The back of a shop robot needs a smooth skin from its round base up into its flat mast, 150 times a year; it carries nothing but the push of hands. With x toward the back from the base's axis and z from the floor, it starts on a rim of 205 mm radius at z = 291 and ends at z = 945 against another cover, whose outside is part of an ellipse, 244 mm wide at x = 124 and reaching x = 192. Seen from the side, a front skin and a bevelled frame meet it along a line through (99, 309), (30, 426) and (52, 426), then round a 72 mm radius to (124, 498) and straight up; inside, it is held by ribs at z = 520, 695 and 870 and must clear a tube from x = 143 to 183, 60 mm wide.

This is a large, thin, open shell with curvature both ways, and it carries no load. At 150 a year I vacuum form it from 4 mm ABS over a male tool, rout the edges and paint it. The male tool makes the inner face true, and that is where the ribs are bonded.

The wall is 3 mm after stretching. It leaves 6 mm behind the middle of the tube, and just under 4 mm at its corners, where the ellipse curves in.

The tool pulls along x. The mast's edge is cut 8 mm behind the ellipse's widest point, so its walls already lean about 10° there. Beside the bevelled frame, from about z = 420 to 460, the sides run almost along x: they lean 2° or less, and beside the bend not at all, which is too little for ABS that shrinks onto a male tool. The tool therefore needs a loose piece on each side there, which comes off with the part and is then taken out inward.

The outside passes from the rim through a short blend into the cone and then into the mast, without a step at either end. The routed line follows the neighbours. Its corner at the rim has a radius of 8.1 mm, which lets the cutter run round without stopping.

The model, in CadQuery:

```python
"""Lower mast cover."""

import math
import cadquery as cq

BASE_R, WALL, SEAM = 205, 3, 0.6
RIM_Z = 291
RIM_TOP = 309
RIM_DRAFT, KNEE = 0.05, 4  # slope of the rim, and half the height of its blend into the cone
PANEL_X = -67
PANEL_Z = 434
PANEL_HALF = 116
PANEL_CORNER = 40
PANEL_BEND = 64
FACE_X, BACK_X, MAST_HALF = 116, 192, 122
BEVEL_DEEP = 8
BEVEL_WIDE = 12
BEVEL_AT_BEND = 11
MAST_SEAM_Z = 945
SPLIT_X, SPLIT_ANGLE = 30, 61  # the shoulder's seam, at the panel and on the rim
EDGE_X, EDGE_Z, EDGE_BEND = FACE_X + BEVEL_DEEP, PANEL_Z - BEVEL_DEEP, PANEL_BEND + BEVEL_DEEP
BEND_X, BEND_Z, CORNER_X = FACE_X - PANEL_BEND, PANEL_Z + PANEL_BEND, PANEL_X + PANEL_CORNER
FLARE_TOP = 565
MAST_A = BACK_X - FACE_X
MAST_B = MAST_HALF / math.sqrt(1 - (BEVEL_DEEP / MAST_A) ** 2)
RIM_R = BASE_R - RIM_DRAFT * (RIM_TOP - RIM_Z)
UP = cq.Vector(0, 0, 1)


def polar(r, angle):
    return r * math.cos(math.radians(angle)), r * math.sin(math.radians(angle))


def on_mast(angle, z):
    c, s = polar(1, angle)
    return FACE_X + MAST_A * c, MAST_B * s, z


def on_bend(angle):
    c, s = polar(EDGE_BEND, angle)
    return BEND_X + s, MAST_HALF + (PANEL_HALF + BEVEL_AT_BEND - MAST_HALF) * (1 - angle / 90) ** 1.4, BEND_Z - c


def on_side(x):
    return x, PANEL_HALF + BEVEL_WIDE + (BEVEL_AT_BEND - BEVEL_WIDE) * (x - CORNER_X) / (BEND_X - CORNER_X), EDGE_Z


def on_corner(angle):
    c, s = polar(PANEL_CORNER + BEVEL_WIDE, angle)
    return CORNER_X + c, PANEL_HALF - PANEL_CORNER + s, EDGE_Z


def on_front(y):
    return PANEL_X - BEVEL_WIDE, y, EDGE_Z


SKIN_LINES = [(0, on_mast(0, 540), 0), (10, on_mast(14, 540), 0), (19, on_mast(28, 540), 0), (27, on_mast(42, 535), 0), (34, on_mast(56, 525), 0),
              (40, on_mast(70, 515), 0), (45, on_mast(84, 500), 0), (49, on_bend(50), 0.3), (53, on_bend(26), 0.6), (57, on_bend(4), 0.85),
              (SPLIT_ANGLE, on_side(SPLIT_X), 1), (69, on_side(9), 1), (81, on_side(-11), 1), (96, on_corner(90), 1.05), (111, on_corner(112), 1.1),
              (126, on_corner(135), 1.1), (140, on_corner(158), 1.1), (152, on_corner(180), 1.1), (162, on_front(51), 1.1), (171, on_front(25), 1.1),
              (180, on_front(0), 1.1)]
SPLIT_RIM = polar(RIM_R, SPLIT_ANGLE)
COVER_TRIM = [(SPLIT_RIM[0] + 1.3, RIM_Z - 10), (SPLIT_RIM[0], RIM_TOP), (SPLIT_X, EDGE_Z), (BEND_X, EDGE_Z), (EDGE_X, BEND_Z), (EDGE_X, MAST_SEAM_Z + 10)]


def beyond(distance):
    """Nothing before the knee, the distance itself after it, and a blend between."""
    return max(distance, 0) if abs(distance) > KNEE else (distance + KNEE) ** 2 / (4 * KNEE)


def skin_point(line, z):
    angle, (x, y, top), lean = line
    s = beyond(z - RIM_TOP) / (top - RIM_TOP)
    share = lean * s + (1 - lean) * (1 - (1 - s) ** 2.4) if s < 1 else 1 + 0.2 * lean * math.tanh((s - 1) / 0.2)
    rim = cq.Vector(*polar(RIM_R + RIM_DRAFT * beyond(RIM_TOP - z), angle), z)
    return rim + (cq.Vector(x, y, z) - rim) * share


def skin_ring(z):
    half = [skin_point(line, z) for line in SKIN_LINES]
    return half + [cq.Vector(p.x, -p.y, p.z) for p in half[-2:0:-1]]


def skin_section(z, wall=0):
    """The shoulder's outline at that height, or the one a wall further in."""
    middle, knots = skin_ring((RIM_TOP + EDGE_Z) / 2), [0.0]
    for a, b in zip(middle, middle[1:] + middle[:1]):
        knots.append(knots[-1] + (b - a).Length)
    points = skin_ring(z)
    curve = cq.Edge.makeSpline(points, periodic=True, parameters=knots)
    if wall:
        normals = [curve.tangentAt(knot, mode="parameter").cross(UP) for knot in knots[:-1]]
        slopes = [10 * normal.dot(above - point) for normal, point, above in zip(normals, points, skin_ring(z + 0.1))]
        inner = [p - n * (wall * math.hypot(1, slope)) for p, n, slope in zip(points, normals, slopes)]
        curve = cq.Edge.makeSpline(inner, periodic=True, parameters=knots)
    return cq.Wire.assembleEdges([curve])


def skin_solid(section, foot, top, steps=16):
    """Rim, knee, cone and lower mast as one solid, through the sections that the function gives."""
    low, high = RIM_TOP - KNEE, RIM_TOP + KNEE
    body = cq.Workplane()
    for start, end, count in ((foot, low, 1), (low, high, 4), (high, FLARE_TOP, steps)):
        body = body.union(cq.Solid.makeLoft([section(start + k * (end - start) / count) for k in range(count + 1)]))
    return body.union(cq.Solid.extrudeLinear(section(FLARE_TOP), [], UP * (top - FLARE_TOP)))


def shoulder_body(wall=0):
    """The outside; with a wall, the room inside."""
    return skin_solid(lambda z: skin_section(z, wall), RIM_Z - 2 * wall, MAST_SEAM_Z - SEAM / 2 + wall)


def cover_trim():
    """All that lies behind the routed edge of the lower cover, seen from the side."""
    return (
        cq.Workplane("XZ", origin=(0, 2 * BASE_R, 0))
        .moveTo(*COVER_TRIM[0])
        .lineTo(*COVER_TRIM[1])
        .lineTo(*COVER_TRIM[2])
        .lineTo(*COVER_TRIM[3])
        .tangentArcPoint(COVER_TRIM[4], relative=False)
        .lineTo(*COVER_TRIM[5])
        .lineTo(2 * BASE_R, COVER_TRIM[5][1])
        .lineTo(2 * BASE_R, COVER_TRIM[0][1])
        .close()
        .extrude(4 * BASE_R)
        .edges(cq.selectors.NearestToPointSelector((SPLIT_RIM[0], 0, RIM_TOP)))
        .fillet(8.1)  # the cutter's radius
    )


cover = shoulder_body().cut(shoulder_body(WALL)).intersect(cover_trim(), clean=True)

result = cover
```
